- Two electromagnets pull on this part to hold a pump shaft along its axis, at 48,000 rpm.
- Datum: the lower pole plane. The upper one is 5.8 mm above; each working gap is 0.4 mm. Both magnets have ring poles, 20 to 32 and 50 to 74 mm across, with the coil between.
- Shaft end: 10.01 mm across, starting 0.9 above datum. A sleeve, 18 mm across, stops this part from above; an M6 screw with an 18 mm head clamps it from below.
- A fixed ring of 57 mm bore surrounds it. A speed pick-up, flush in that bore, needs two 1 mm steps a turn.
- Landing shifts it 0.21 mm sideways.
- Worst pull: 350 N on one face.
- The shaft's balance is trimmed here with M3 × 4 grub screws. The part must come off when bearings are renewed.
- Purged vacuum, 120 °C. Yearly need: 1,000.

The disc must carry flux from the inner pole to the outer. Less its flats, an outside of 56 mm covers about 480 mm² of the outer pole, close to the inner one's 490. The gaps leave 5 mm of thickness, and π × 32 × 5 = 503 mm² at the inner pole's edge is enough.

It is turned from 430 stainless, soft magnetic and ground flat on both faces. Ring poles give nearly the same field all round, so it can be solid instead of laminated.

Speed stresses the bore by 7,750 × 5,027² / 4 × (3.3 × 0.028² + 0.7 × 0.005²) = 128 MPa, against a yield of at least 205. The bore opens by 0.006 mm. It is made 10 mm, 0.01 tight, so it stays centred; the 0.004 left adds about ½ × 200,000 × 0.004 / 10 = 40 MPa.

Eight M3 holes take the balance screws and a puller. They lie at 20.5 mm radius, over the coil, and take no pole face. Two flats, 54 mm apart, give the pick-up its steps. On the upper side a 0.3 mm chamfer leads the bore onto the shaft.

CAD program (CadQuery, mm):

```python
"""Thrust disc. Soft magnetic; its tapped holes take balance screws, and the puller.

z = 0 is the disc's lower face, 0.4 mm above the lower pole plane."""

import cadquery as cq

DISC_HOLES = dict(m=3, r=20.5, n=8, start=0)
TAIL_D = 10
DISC_D = 56
DISC_T = 5
DISC_FLATS = 54

stock = 0

bore, face = TAIL_D - 2 * stock, DISC_T + stock

result = (
    cq.Workplane("XY", origin=(0, 0, -stock))
    .circle(DISC_D / 2)
    .circle(bore / 2)
    .extrude(face + stock)
    .faces(">Z")
    .edges(cq.selectors.RadiusNthSelector(0))
    .chamfer(0.3 + 2 * stock)
    .intersect(cq.Workplane("XY").box(DISC_FLATS, 2 * DISC_D, DISC_D))  # two flats for the speed pick-up
    .faces(">Z")
    .workplane(origin=(0, 0, 0))
    .polarArray(DISC_HOLES["r"], DISC_HOLES["start"], 360, DISC_HOLES["n"])
    .hole(DISC_HOLES["m"])
)
```
